A robot hand spends its time off the robot on a desk, upright on this stand.

- The hand comes with a coupling ring, 38 mm across, that is bolted down from above. Its screws are four M4 × 8 on a 25 mm circle at 0, 90, 180 and 270°, and reach 5.5 mm into the stand.
- Under the ring is a 15.98 mm pilot, 1.5 mm long. A 4 mm hole at 45° on the same circle, 2.5 mm deep, sets the direction.
- The screws must stand repeated removal.
- Hand and ring weigh about 0.5 kg, with the centre of mass up to 100 mm above the stand's face and near its axis.
- It must not tip before it leans 15°.
- Desk space: 150 mm across.
- Dry, indoors; visible from all sides.
- 50 a year.

Tipping sets the foot. At 126 mm across and 40 mm high, the stand with its hand tips at arctan(63 / 140) = 24°, with the stand's own weight left out.

At 50 a year a mould doesn't pay, so it is printed in PA12 and painted. The body is a hollow cup, open below, with a 2.5 mm wall and a 3 mm top. Four ribs, 10 mm deep, run from the screw bosses to the wall and stiffen the top.

Threads in nylon would wear with each removal. Each 10 mm boss therefore has a 5 mm hole, 7.5 mm deep, for a 6 mm long M4 insert. A 16.3 mm hole clears the pilot with room for print tolerance. The direction peg is printed on: 3.7 mm at its foot, 3.4 mm at its top and 2.5 mm high, so it enters the 4 mm hole easily.

The part in build123d (millimetres):

```python
"""Stand. Its top is shaped like the arm's tool flange. z = 0 is the desk; the face that takes the ring is at z = 40."""

import math
from build123d import *

STAND_D = 126
STAND_H, STAND_WALL, STAND_TOP = 40, 2.5, 3
BOLT_CIRCLE = 25
TOOL_PILOT = (16, 1.5)
TOOL_DOWEL_D = 4
M4_INSERT = (5, 6)
COUPLING_FLOOR = 2.5
BOTTOM = (Align.CENTER, Align.CENTER, Align.MIN)
TOP = (Align.CENTER, Align.CENTER, Align.MAX)


def turned(point, angle):
    """An (x, y) point turned anticlockwise about the stand's axis, by an angle in degrees."""
    c, s = math.cos(math.radians(angle)), math.sin(math.radians(angle))
    return point[0] * c - point[1] * s, point[0] * s + point[1] * c


BOLTS = [turned((BOLT_CIRCLE / 2, 0), 90 * k) for k in range(4)]
TOOL_DOWEL = turned((BOLT_CIRCLE / 2, 0), 45)

pilot, (insert, depth) = TOOL_PILOT[0] + 0.3, M4_INSERT
with BuildPart() as stand:
    Cylinder(STAND_D / 2, STAND_H, align=BOTTOM)
    fillet(stand.edges().sort_by(Axis.Z)[-1], 1.2)
    Cylinder(STAND_D / 2 - STAND_WALL, STAND_H - STAND_TOP, align=BOTTOM, mode=Mode.SUBTRACT)
    with Locations((0, 0, STAND_H - STAND_TOP)):  # ribs and bosses under the top
        with PolarLocations((STAND_D - STAND_WALL + BOLT_CIRCLE) / 4, 4):
            Box((STAND_D - STAND_WALL - BOLT_CIRCLE) / 2, STAND_WALL, 10, align=TOP)
        with Locations(*BOLTS):
            Cylinder(insert, 10, align=TOP)
    Cylinder(pilot / 2, 3 * STAND_H, mode=Mode.SUBTRACT)
    with Locations((0, 0, STAND_H)):
        with Locations(*BOLTS):
            Cylinder(insert / 2, depth + 1.5, align=TOP, mode=Mode.SUBTRACT)
        with Locations(TOOL_DOWEL):
            Cone(TOOL_DOWEL_D / 2 - 0.15, TOOL_DOWEL_D / 2 - 0.3, COUPLING_FLOOR, align=BOTTOM)

result = stand.part
```
